- Job: one side wall of a rover's welded aluminium frame. It backs the suspension pivot.
- Datum: x forward, z above ground, mm.
- Cross members end on its inner face: 20 × 40 upright beams at x -342, -40, 177 and 273 (z 347 to 387); a 40 × 20 flat beam at x -126, z 377; 20 mm square tubes at (-342, 665), (-40, 545), (-40, 665) and (266, 665).
- Along it lie an upright post at x -342, a 40 mm high rail running ahead from (108, 539), and a tube falling 29° from (108, 488).
- Pivot at (34, 500): a 54 mm spigot passes through, with three M5 screws on a 55 mm radius, the first straight ahead. A milled bracket welded inside locates the spigot.
- A camera housing of 78 × 64 passes through at (-31, 608). Its ears, 9 mm wide at front and back, are glued to the inner face.
- Three wheel cables pass through at (-66, 440), in a 16 mm grommet that the skin holds.
- A bulkhead's rubber lip seals on the inner face at x -53 to -51. Foam seals the outer face against the skin from x -54 to -40, and round the camera out to 94 × 80. Only the camera's opening may break these strips.
- A door hinge's nut, 6.3 mm across, stands 1.5 mm in from the skin at (274, 660) and slides in from ahead.
- Room: 4 mm between the members' ends and an outer skin that slides past.
- Load: 169 N m tipping the pivot's axis.
- Wet, dusty surroundings.
- 40 a year.

Everything this wall joins lies in one plane, so a flat laser-cut plate does it without a bend. I take 5052 at 3 mm: it welds well and leaves 1 mm for the skin to slide past.

The outline follows the members. It runs along the beams and up the tail, and a sloping band reaches the tube end at (266, 665). Between them the plate carries little, so it's cut away. The large rear window alone saves about 66,600 mm² × 3 mm, or 0.5 kg. Inside corners are mostly rounded at 5 to 8 mm.

The pivot hole is 55 mm for the 54 mm spigot. The bracket inside does the locating, so this hole mustn't touch the spigot after welding has moved the plate. The three screw holes are 5.5 mm. The camera opening leaves 0.3 mm a side.

The model, in build123d:

```python
"""Side plate."""

import math
from functools import cache
from build123d import *

def sin(angle):
    return math.sin(math.radians(angle))


def cos(angle):
    return math.cos(math.radians(angle))


def ring(radius, count, z=0, start=0):
    """Evenly spaced places on a circle about Z."""
    return [(radius * cos(start + 360 * k / count), radius * sin(start + 360 * k / count), z) for k in range(count)]


UP = (0, 0, 1)
CLEARANCE = {3: 3.4, 4: 4.5, 5: 5.5, 6: 6.6, 8: 9}
RIVET_HEAD = 0.6
PIVOT_X = 34
PIVOT_Z = 500
BELLY = 346
ROOF = 680
TAIL = -355
SKIN = 1.2
V_APEX = -30
WINDOW_X = -31
WINDOW_Z = 608
WINDOW_W = 74
WINDOW_H = 60
POCKET_WALL = 2
TUBE = 20
BEAM = 40
PLATE_T = 3
SEAT_T = 3
REAR_GASKET_GAP = 2
PANEL_X, ROOF_IN = TAIL + SKIN, ROOF - SKIN
FRAME_LOW, FRAME_TOP, FRAME_BACK = BELLY + SKIN, ROOF_IN - SEAT_T - RIVET_HEAD, PANEL_X + REAR_GASKET_GAP
BEAM_TOP = FRAME_LOW + BEAM
NOSE_BEAM_X = 273
BULKHEAD_X = V_APEX - TUBE
STUB_X = 256
STRUT_FOOT_R = 58
STRUT_TAP = 3
HEAD_SPIGOT = 54


def frame(origin, z, x=None):
    return Location(Plane(origin, x_dir=x, z_dir=z))


def outline(*points, plane=Plane.XY):
    """A polygon; a third number rounds that corner."""
    with BuildSketch(plane) as sketch:
        Polygon(*[p[:2] for p in points], align=None)
        for p in points:
            if len(p) > 2 and p[2]:
                fillet(sketch.vertices().sort_by_distance((*p[:2], 0))[0], p[2])
    return sketch.sketch


def oblong(x0, y0, x1, y1, radius=0, plane=Plane.XY):
    return outline((x0, y0, radius), (x1, y0, radius), (x1, y1, radius), (x0, y1, radius), plane=plane)


def section(*points):
    """Half of a turned piece, as (radius, z)."""
    return outline(*points, plane=Plane.XZ)


@cache
def cutter(*steps):
    with BuildPart() as tool:
        revolve(section((0, 0), *steps, *[(0, steps[-1][1])] * bool(steps[-1][0])), Axis.Z)
    return tool.part


def cut_at(spots, out, tool):
    with Locations(*[frame(spot, out) for spot in spots]):
        add(tool, mode=Mode.SUBTRACT)


def drill(spots, out, d, depth, lead=0):
    """Holes from a face that looks toward out; lead is a chamfer or a countersink."""
    cut_at(spots, out, cutter(*[(d / 2 + lead, 0)] * bool(lead), (d / 2, -lead), (d / 2, -depth)))


STRUT_BOLT_R = STRUT_FOOT_R - STRUT_TAP


def carried(place, spots):
    return [tuple((place * Pos(*spot)).position) for spot in spots]


@cache
def make_side_plate():
    """x is forward and y up."""
    low, top, front, post = FRAME_LOW + 2, FRAME_TOP - 2, NOSE_BEAM_X + TUBE / 2, WINDOW_X + WINDOW_W / 2 + 12
    with BuildPart() as plate:
        with BuildSketch():
            add(outline((FRAME_BACK, low), (front, low), (front, 422, 5), (232, 422, 5), (232, BEAM_TOP, 5), (135, BEAM_TOP, 8), (135, 505, 8), (152, 520),
                        (152, 560), (162, 592, 10),
                        (STUB_X + TUBE, 648), (STUB_X + TUBE, top), (250, top), (212, 640, 20), (post, 570, 5), (post, top), (FRAME_BACK, top)))
            tail = FRAME_BACK + TUBE + 2
            add(outline((tail, 368, 8), (-168, 368, 8), (-156, 392, 8), (-92, 392, 8), (-92, top - 18, 8), (tail, top - 18, 8)), mode=Mode.SUBTRACT)
            add(oblong(-80, 402, BULKHEAD_X - 5, 520, 8), mode=Mode.SUBTRACT)
            add(oblong(10, 366, 118, 418, 8), mode=Mode.SUBTRACT)
            add(oblong(STUB_X + 12, 655, STUB_X + 30, 666, 3), mode=Mode.SUBTRACT)  # room for a door hinge's nut
            with Locations((WINDOW_X, WINDOW_Z)):
                RectangleRounded(WINDOW_W + 2 * POCKET_WALL + 0.6, WINDOW_H + 2 * POCKET_WALL + 0.6, 3, mode=Mode.SUBTRACT)
        extrude(amount=PLATE_T)
        pivot = Pos(PIVOT_X, PIVOT_Z, PLATE_T)
        drill(carried(pivot, [(0, 0, 0)]), UP, HEAD_SPIGOT + 1, PLATE_T)
        drill(carried(pivot, ring(STRUT_BOLT_R, 3)), UP, CLEARANCE[5], PLATE_T)
    return plate.part


result = make_side_plate()
```
